Wanted: the spring of a wrap brake that holds a roller blind when its motor is off. It sits in a fixed, hardened and greased ring of 12 mm bore.

- Pushed by the load, it must lock against 53 mNm, even if friction falls to 0.05. Pushed by the motor, it must slip with less than 10 mNm of drag.
- Angles run from the middle of the load's dog. The dog's flanks lie parallel to the radii at plus and minus 60 degrees, 2.2 mm inside them, and reach out to 4.9 mm from the axis.
- The motor's fork comes from outside those radii, also out to 4.9 mm. It must push each end of the spring toward the dog.
- A hub of 2.5 mm radius turns inside, and must not be touched.
- Lengthwise, a step on the fork is zero; over the dog, another step lies at 5.5 mm.
- Either direction of load; 40,000 a year.

I coil it from 0.6 mm spring wire: 7.67 turns at 0.66 mm pitch, with the ends 120 degrees apart round the dog. Both ends bend inward as tangs, so either direction of load finds one. Each tang lies 1.2 mm inside its radius, which leaves 0.7 mm to the dog, and its tip stops 3.1 mm from the axis, clear of the hub.

The dog pushes a tang back toward the coil, which spreads it. The fork pushes it the other way, which winds the coil tighter.

In its free state the coil is about 0.3 mm wider than the bore, unwound by 70 degrees. Over 275 mm of wire, the bending moment is E × I × angle / length = 206,000 × 0.00636 × 1.22 / 275 = 5.8 Nmm. That is also the drag when it slips, 5.8 mNm. When it locks, 7.67 turns at friction 0.05 multiply the grip by e^2.4 = 11, so it holds 5.8 × (11 − 1) = 58 mNm. One turn fewer would fall short at that friction.

CAD program (CadQuery, mm):

```python
"""Brake spring."""

import math

import cadquery as cq

BRAKE_BORE = 12
BRAKE_WIRE = 0.6
BRAKE_PITCH = 0.66
BRAKE_TURNS = 7
BRAKE_GAP = 120
TANG_BEND = 1.2
TANG_LEN = 1.5
COIL_R, BRAKE_SWEEP = (BRAKE_BORE - BRAKE_WIRE) / 2, 360 * (BRAKE_TURNS + 1) - BRAKE_GAP


def coil_point(turned):
    """The middle of the wire, so many degrees along the coil."""
    a = math.radians(turned + BRAKE_GAP / 2)
    return cq.Vector(COIL_R * math.cos(a), COIL_R * math.sin(a), BRAKE_PITCH * turned / 360)


def coil_tangent(turned):
    a = math.radians(turned + BRAKE_GAP / 2)
    rise = BRAKE_PITCH / (2 * math.pi)
    return cq.Vector(-COIL_R * math.sin(a), COIL_R * math.cos(a), rise).normalized()


def brake_wire_path():
    """Tang, coil and tang; the coil starts at z = 0, the middle of its wire, 0.4 mm from the fork's step toward the dog's."""
    tangs = []
    for turned, way in ((0, -1), (BRAKE_SWEEP, 1)):
        point, onward = coil_point(turned), coil_tangent(turned) * way
        inward = cq.Vector(-point.x, -point.y, 0).normalized()
        knee = point + (onward + inward) * TANG_BEND
        tangs.append((point, onward, inward, knee, knee + inward * TANG_LEN))

    point, onward, inward, knee, tip = tangs[0]
    edges = [
        cq.Edge.makeLine(tip, knee),
        cq.Edge.makeTangentArc(knee, inward * -1, point),
    ]
    for start in range(0, BRAKE_SWEEP, 60):
        edges.append(
            cq.Edge.makeThreePointArc(*(coil_point(start + step) for step in (0, 30, 60)))
        )
    point, onward, inward, knee, tip = tangs[1]
    edges += [
        cq.Edge.makeTangentArc(point, onward, knee),
        cq.Edge.makeLine(knee, tip),
    ]
    return cq.Wire.assembleEdges(edges)


path = brake_wire_path()
result = (
    cq.Workplane(cq.Plane(origin=path.startPoint(), normal=path.tangentAt(0)))
    .circle(BRAKE_WIRE / 2)
    .sweep(path, transition="transformed")
)
```
